Clamping rail for the deck of a stone router: it holds the stone's clamps, and it also holds the plastic deck boards down.

Datum: the rail's middle x = 0, the cross members' tops z = 0, the deck's front end y = 0.

- Deck surface at z = 30 mm; deck length 2560 mm.
- Boards on both sides: edges at x = ±20.5 mm, with a tongue 8 mm high that reaches in to x = ±14.5 mm. The boards must stay free to grow lengthwise.
- M6 threads in the cross members on the middle line: one at y = 10 mm, then pairs 50 mm apart, centred at y = 345 mm and every 360 mm after that.
- Takes M10 T-bolts anywhere along it, each pulling up to 5 kN.
- Wet, abrasive slurry.
- 1000 a year.

One constant section, 1000 lengths a year: that pays for an extrusion die. I choose 6063-T6, which resists the water.

The slot is 12 mm wide above a chamber 21 x 9 mm for the bolt's head, under lips 7 mm thick. Below the chamber runs a groove 11 mm wide and 7 mm deep. It hides the M6 socket heads, which are 6 mm high, so T-bolts slide over them.

The foot is 28 mm wide and the upper part 40. The overhanging flanks pass 0.5 mm above the boards' tongues: they hold the boards down without clamping them.

The worst pull comes midway between cross members, 310 mm from screw to screw. 5000 x 310 / 4 / 3980 mm³ gives 97 MPa, well inside this alloy.

After sawing, only fifteen 6.6 mm holes are drilled through the 7 mm floor.

The part in CadQuery (millimetres):

```python
"""T-slot."""

import cadquery as cq

PM = (1, -1)
CLEAR = {3: 3.4, 4: 4.5, 5: 5.5, 6: 6.6, 8: 9, 10: 11, 12: 13.5}
COVER_PLAY = 0.5
BEARER_FIRST = 520
BEARER_PITCH = 360
BEARERS = 8
BEARER_Y = [BEARER_FIRST + k * BEARER_PITCH for k in range(BEARERS)]
DECK_Y = 535
DECK_L = 2560
DECK_T = 30
SLOT_W = 40
SLOT_FLOOR = 7
TONGUE_W, TONGUE_H, SLOT_SCREW_Y = 6, 8, 25
DECK_SCREW_Y = [y + j * SLOT_SCREW_Y for y in BEARER_Y for j in PM]

ACROSS_Y = "XZ"  # sketch x, z; thickness toward -y
SLOT_FOOT, SLOT_FLANK_Z = SLOT_W / 2 - TONGUE_W, TONGUE_H + COVER_PLAY
half = [
    (SLOT_FOOT, 0), (SLOT_FOOT, SLOT_FLANK_Z), (SLOT_W / 2, SLOT_FLANK_Z), (SLOT_W / 2, DECK_T),
    (6, DECK_T), (6, 23), (10.5, 23), (10.5, 14), (5.5, 14), (5.5, SLOT_FLOOR),
]
T_SLOT = half + [(-x, z) for x, z in half[::-1]]
SLOT_SCREWS = [(0, y - DECK_Y) for y in sorted(DECK_SCREW_Y) if DECK_Y < y < DECK_Y + DECK_L]

slot = (
    cq.Workplane(ACROSS_Y)
    .polyline(T_SLOT)
    .close()
    .extrude(-DECK_L)
    .copyWorkplane(cq.Workplane("XY", origin=(0, 0, SLOT_FLOOR)))
    .pushPoints(SLOT_SCREWS)
    .hole(CLEAR[6], SLOT_FLOOR)
)

result = slot
```
